The battery of a toy drone is a soft lithium pouch, 18 x 6.5 x 25 mm, that can swell by a tenth as it ages, and it needs a hard case that children can handle. This part is the case's body: it slides into a bay 23.2 mm wide at mid-height and 9.75 mm high, either way up, and is closed for good by a 1.5 mm contact cap and a 2.1 mm tail cap, for 31 mm overall. Make it light, since it flies, with 300,000 a year to start.

Swelling sets the inside and the bay sets the outside. A section of 22.6 x 9.5 mm leaves 0.3 mm a side and 0.25 mm in height. It is symmetrical, so it fits either way up, and its 4 mm corners leave no sharp edge.

The wall is 1.0 mm at the ends. The bore is formed by two slides that meet in the middle, each with 0.5° of draft, so the narrowest place is halfway along: 20.36 x 7.26 mm. That lets a 6.5 mm pouch grow by 11 %. A single slide would need the draft over the whole 27.4 mm and would pinch one end twice as much.

The length is what the caps leave: 31 - 1.5 - 2.1 = 27.4 mm. ABS is tough at this wall and welds by ultrasound to caps of the same plastic, which closes the case without screws or a lid that a child could open. The caps' faces that meet the sleeve are flat; if its end faces were flat too, nothing would start the melt evenly and the joint might hold only in places. So each end face has a ridge in the middle of the wall, 0.3 mm high, 0.35 mm wide at its foot and 0.05 mm at its tip, which melts into the joint. Until then the sleeve is 27.4 + 2 x 0.3 = 28.0 mm long over its ridges. At the contact cap the ridge runs all round, which also tells the two ends apart at assembly. At the tail it keeps to the two flat sides, 14.6 mm each: at the round ends the tail cap is cut back 0.7 mm for a fingernail, so a ridge there would stand bare in the groove, and those ends stay unwelded.

The model, in FreeCAD:

```python
"""Pack sleeve, the same either way up. Its length lies along z; z = 0 is the outer face of the contact cap, so the sleeve's wall begins at z = 1.5.
The ridges on its two end faces melt into the caps when they are welded on."""

import math

import FreeCAD as App
import Part
from FreeCAD import Vector

FINE_DRAFT = 0.5
PACK_W = 22.6
PACK_T = 9.5
PACK_R = 4
PACK_L = 31
PACK_CAP = 1.5
PACK_TAIL = 2.1
PACK_WALL = 1.0
RIDGE_H = 0.3
RIDGE_FOOT = 0.35
RIDGE_TIP = 0.05
RIDGE_SLOPE = 26.5  # lean of each side, from foot to tip


def pack_section(inset=0.0, z=0.0):
    x = PACK_W / 2 - PACK_R
    y = PACK_T / 2 - PACK_R
    arcs = []
    for i, (cx, cy) in enumerate([(x, y), (-x, y), (-x, -y), (x, -y)]):
        circle = Part.Circle(Vector(cx, cy, z), Vector(0, 0, 1), PACK_R - inset)
        arcs.append(Part.ArcOfCircle(circle, i * math.pi / 2, (i + 1) * math.pi / 2))
    edges = []
    for i, arc in enumerate(arcs):
        following = arcs[(i + 1) % 4]
        edges.append(arc.toShape())
        edges.append(Part.LineSegment(arc.EndPoint, following.StartPoint).toShape())
    return Part.Wire(edges)


def tapered(inset, z, height, taper):
    """The pack section at z, drawn in by the taper as it goes up, or down if the height is negative."""
    end_inset = inset + abs(height) * math.tan(math.radians(taper))
    return Part.makeLoft([pack_section(inset, z), pack_section(end_inset, z + height)], True, True)


def weld_ridge(length=PACK_W):
    """A ring in the middle of the wall, its foot on z = 0; a shorter length leaves out the round ends."""
    ridge = tapered((PACK_WALL - RIDGE_FOOT) / 2, 0, RIDGE_H, RIDGE_SLOPE)
    ridge = ridge.cut(tapered((PACK_WALL + RIDGE_TIP) / 2, RIDGE_H, -RIDGE_H, RIDGE_SLOPE))
    box = Part.makeBox(length, PACK_T, 4 * RIDGE_H, Vector(-length / 2, -PACK_T / 2, -2 * RIDGE_H))
    return ridge.common(box)


half = (PACK_L - PACK_CAP - PACK_TAIL) / 2
sleeve = Part.Face(pack_section(0, PACK_CAP)).extrude(Vector(0, 0, 2 * half))
sleeve = sleeve.cut(tapered(PACK_WALL, PACK_CAP, half, FINE_DRAFT))
sleeve = sleeve.cut(tapered(PACK_WALL, PACK_L - PACK_TAIL, -half, FINE_DRAFT))

cap_ridge = weld_ridge()
cap_ridge.Placement = App.Placement(Vector(0, 0, PACK_CAP), App.Rotation(Vector(1, 0, 0), 180))
sleeve = sleeve.fuse(cap_ridge)
tail_ridge = weld_ridge(PACK_W - 2 * PACK_R)  # flat sides only: the tail cap is cut back at its round ends
tail_ridge.translate(Vector(0, 0, PACK_L - PACK_TAIL))
sleeve = sleeve.fuse(tail_ridge)

result = sleeve.removeSplitter()
Part.show(result)
```
